This arm carries two spray nozzles out to one side of a drone. Distances run outward from the axis of the 14 mm rail that it starts from. Two clamps with a 14 mm bore hold it between 12 and 45 mm. A stay's collar, 8 mm wide, holds it up at 534 mm but doesn't steady it fore and aft. Nozzles of about 75 g hang at 552 and 932 mm, each from a channel 14 mm long with an M3 bolt level through the arm. The rail lies 139 mm from the drone's middle, and the whole machine may be 2.4 m across. Landings reach 3 g. Spray wets the arm all day. 300 are needed a year.

Strength is easy here. Beyond the collar, a 3 g landing gives about 1.2 N m, or 10 MPa in a 14 x 1 mm tube. Stiffness fore and aft matters more, because the stay doesn't help there and the nozzles should keep their place. A fore-and-aft pull of 1 g on the outer nozzle, 0.7 N at 887 mm from the clamp, bends this tube by 2.6 mm. A 10 x 1 tube would bend three times as far.

I use 7075-T6 stock tube, sawn to 942 mm, drilled and then black anodised, because this alloy pits if spray wets it bare. It starts at 9 mm, which leaves 2 mm to the rail, and ends 19 mm past the outer nozzle's bolt, beyond its channel.

The 3.4 mm bolt holes lie 543 and 923 mm from the inner end. They run level, so they sit at the neutral axis when a landing bends the arm downward.

The part in FreeCAD (millimetres):

```python
"""Boom. z runs outward along it from its inner end, which lies 9 mm from the rail's axis; x is level."""

import FreeCAD as App
import Part
from FreeCAD import Vector

CLEAR = {3: 3.4, 4: 4.5, 6: 6.4}
TUBE_WALL = 1
BOOM_D = 14
BOOM_L = 942
BOOM_START = 9
NOZZLE_YS = (552, 932)
X = Vector(1, 0, 0)


def rod(d, at, along, length):
    return Part.makeCylinder(d / 2, length, at, along)


def bore(shape, d, at, along, depth):
    return shape.cut(rod(d, at, along, depth))


def tube(d, length):
    outer = Part.makeCylinder(d / 2, length)
    inner = Part.makeCylinder(d / 2 - TUBE_WALL, length)
    return outer.cut(inner)


boom = tube(BOOM_D, BOOM_L)
for y in NOZZLE_YS:
    boom = bore(boom, CLEAR[3], Vector(-BOOM_D, 0, y - BOOM_START), X, 2 * BOOM_D)

result = boom
Part.show(result)
```
